- Carries a satellite receiver under the roof of a drone's plastic canopy, and shields it from the electronics below. Datum: the body's axis and the canopy's rim, nose toward −Y.
- Receiver: 60 mm across, 16 mm high, 42 g, on a 6 mm foam pad at y = −55. It needs a metal surface under it.
- Canopy: two side walls, 2 mm thick, that lean in 16°. M4 screws come through them from outside at (±93.4, ±97), 122 mm up.
- Roof's inside at 144 mm, and at 152 mm under the raised band along its middle, which covers the whole receiver. Battery and its straps below, up to 106 mm.
- No hand or spanner reaches behind the side walls once the shelf is in.
- It swings with the canopy; landings of 10 g.
- 600 a year.

There are 46 mm between the battery's straps and the roof's raised band, and receiver and pad take 22. I set the top of the shelf at 112 mm, which leaves 5 mm over the straps and 18 mm above the receiver.

The receiver wants metal below it, so the shelf is aluminium sheet and serves as its ground plane. The spine is 64 mm wide, just more than the receiver. Two cross bars, 16 mm wide, reach out to the walls at the screws. The rest is cut away, and two 40 mm holes lighten the spine behind the receiver, because every gram here has to be lifted with the canopy.

The bars' ends bend up to the walls' 16° lean and lie flat against them. Nuts are pressed into these tabs, since no spanner gets there. For a 42 g receiver 1.5 mm is ample. Laser and press brake make it without a special tool.

The part in OpenSCAD (millimetres):

```openscad
// Shelf. Carries the satellite receiver under the roof and is its ground plane.

$fn = 96;
eps = 0.01;

CLINCH_HOLE_M4 = 5.4;
CANOPY_H = 146;
CANOPY_WALL = 2;
CHEEK_X = 112;
CHEEK_Z = 57;
CHEEK_LEAN = 16;
SHELF_SCREW_Y = 97;
SHELF_SCREW_Z = 122;
SHELF_Z = 112;
SHELF_T = 1.5;
SHELF_BAR = 16;
SHELF_SPINE = 64;
SHELF_BEND = 2;

SHELF_SCREW_X = CHEEK_X - (SHELF_SCREW_Z - CHEEK_Z) * tan(CHEEK_LEAN);

// The middle of the shelf's tabs, which lie against the canopy's flats.
function shelf_x(z) =
    CHEEK_X - (z - CHEEK_Z) * tan(CHEEK_LEAN) - (CANOPY_WALL + SHELF_T / 2) / cos(CHEEK_LEAN);

function polar(r, a) = r * [cos(a), sin(a)];

// The section of the bent strip: a flat with a leaning tab at each end.
module bent_section() {
    steps = 32;
    turn = 90 + CHEEK_LEAN;
    bend_z = SHELF_Z + SHELF_BEND;
    bend = [shelf_x(bend_z) - (SHELF_BEND + SHELF_T / 2) / cos(CHEEK_LEAN), bend_z];
    tip_z = SHELF_SCREW_Z + 6;
    tip = [shelf_x(tip_z), tip_z];

    for (m = [0, 1])
        mirror([m, 0])
            polygon(concat(
                [[-eps, SHELF_Z - SHELF_T]],
                [for (i = [0:steps]) bend + polar(SHELF_BEND + SHELF_T, -90 + turn * i / steps)],
                [tip + polar(SHELF_T / 2, CHEEK_LEAN), tip - polar(SHELF_T / 2, CHEEK_LEAN)],
                [for (i = [steps:-1:0]) bend + polar(SHELF_BEND, -90 + turn * i / steps)],
                [[-eps, SHELF_Z]]
            ));
}

module shelf_cutouts() {
    for (s = [-1, 1])
        translate([s * (SHELF_SPINE + 120) / 2, 0])
            offset(r = 20)
                square([120 - 2 * 20, 2 * SHELF_SCREW_Y - SHELF_BAR - 2 * 20], center = true);
    for (y = [5, 58])
        translate([0, y])
            circle(r = 20);
}

module shelf_screw_holes() {
    depth = CANOPY_WALL + SHELF_T + 1;
    for (s = [-1, 1], y = [-SHELF_SCREW_Y, SHELF_SCREW_Y])
        translate([s * SHELF_SCREW_X, y, SHELF_SCREW_Z])
            rotate([0, s * (90 - CHEEK_LEAN), 0])
                translate([0, 0, -depth])
                    cylinder(d = CLINCH_HOLE_M4, h = depth);
}

module shelf() {
    difference() {
        rotate([90, 0, 0])
            linear_extrude(height = 2 * SHELF_SCREW_Y + SHELF_BAR, center = true)
                bent_section();
        linear_extrude(height = CANOPY_H)
            shelf_cutouts();
        shelf_screw_holes();
    }
}

shelf();
```
